A robot's hub motor hangs on a fixed axle, 16 mm in diameter with two flats 13 mm apart. The axle lies in a slot that is open at the bottom of an aluminium arm, 20 mm wide. We need the part that closes the slot and clamps the axle.

The lower flat stands 0.3 mm below the arm's underside. The arm has an M6 thread 15 mm ahead of the axle's centre and another 15 mm behind it. To hold the axle without play against the motor's 18 N m, each screw should pull with 5 kN.

M8 locknuts for the suspension, 13 mm across flats, sit under the arm, 36 mm ahead of and behind the axle. The turning hub starts 4 mm beside the arm. Keep everything, screw heads included, within 23 mm below the flat. The part sees dust and floor dirt. Quantity: 800 a year.

The 0.3 mm gap means that the cap touches only the axle, so all of the screws' pull goes into the flat. It also bends the cap.

The flat is 9.3 mm wide, which leaves a lever of 10.3 mm from its edge to each screw, or 12.7 mm if the pressure gathers halfway to the middle. On a section of 20 x 8 mm, 5 kN at 12.7 mm gives about 300 MPa. S235 would yield, so the cap is S355, and the screws need a set torque.

The shape is a plain plate, 20 x 50 mm, as wide as the arm and short enough to clear the locknuts. It is laser-cut with R3 corners, and its two 6.6 mm holes are drilled. Tumbling takes off the burrs, and zinc protects it from damp dirt.

The model, in FreeCAD:

```python
"""Axle cap. z = 0 is its underside, where the screw heads bear; the axle's flat lies on its top, at z = 8."""

import FreeCAD as App
import Part
from FreeCAD import Vector

SIDES = -1, 1
ARM_W = 20
CAP_T = 8
CAP_PITCH = 30
CLEAR = {3: 3.4, 4: 4.5, 5: 5.5, 6: 6.6, 8: 9}


def holes(shape, points, d, depth):
    """Cut round holes along z in the shape, that deep on both sides of the XY plane."""
    return shape.cut([Part.makeCylinder(d / 2, 2 * depth, Vector(x, y, -depth)) for x, y in points])


length = CAP_PITCH + 20
cap = Part.makeBox(ARM_W, length, CAP_T, Vector(-ARM_W / 2, -length / 2, 0))
cap = cap.makeFillet(3, [e for e in cap.Edges if e.BoundBox.ZLength > CAP_T / 2])
cap = holes(cap, [(0, s * CAP_PITCH / 2) for s in SIDES], CLEAR[6], 2 * CAP_T)

result = cap
Part.show(result)
```
